- Closes the top of a robot's wrist, over a small motor and its plugs.
- Datum: the wrist's tilt axis, seen from above; y toward the back.
- The wrist's top is flat and about 47 mm wide.
- Its opening is 32 × 82 mm, from y −38 to y 44.
- Four M3 threads, 7 mm deep: x ±16, at y −46 and y 51.
- Two more M3 threads, at x ±16, y −56, must stay free.
- Taken off whenever the motor is unplugged. Dry rooms, no load but knocks.
- 300 needed a year.

The top is flat and dry, so a plain plate without a gasket is enough: 2 mm 5052 sheet, laser cut and painted.

It measures 42 × 107 mm. Across, it overlaps the opening by 5 mm on each side and still stays inside the flat. Lengthwise it runs from y −51 to y 56, to take in all four threads. The front edge is set by the two free threads: at y −51 it stops 3.5 mm short of them.

The holes are 3.4 mm for M3 screws. The corners are rounded by 3 mm.

CAD program (FreeCAD, mm):

```python
"""Wrist lid."""

import FreeCAD as App
import Part
from FreeCAD import Vector

SHEET = 2
CLEAR = {3: 3.4, 4: 4.5, 5: 5.5, 6: 6.6, 8: 9, 10: 11}
WRIST_LID = 40
WRIST_LID_Y = (-51, 56)
WRIST_LID_SCREWS = [(x, y) for x in (-16, 16) for y in (-46, 51)]


def oblong(width, height, thickness, centre=(0, 0), radius=0):
    corner = Vector(centre[0] - width / 2, centre[1] - height / 2, 0)
    plate = Part.makeBox(width, height, thickness, corner)
    if not radius:
        return plate
    uprights = [e for e in plate.Edges if abs(e.Vertexes[0].Z - e.Vertexes[-1].Z) > thickness / 2]
    return plate.makeFillet(radius, uprights)


def discs(diameter, thickness, *centres):
    return [Part.makeCylinder(diameter / 2, thickness, Vector(x, y, 0)) for x, y in centres or [(0, 0)]]


thickness = SHEET

plate = oblong(WRIST_LID + 2, WRIST_LID_Y[1] - WRIST_LID_Y[0], thickness, (0, sum(WRIST_LID_Y) / 2), 3)

result = plate.cut(discs(CLEAR[3], thickness, *WRIST_LID_SCREWS))
Part.show(result)
```
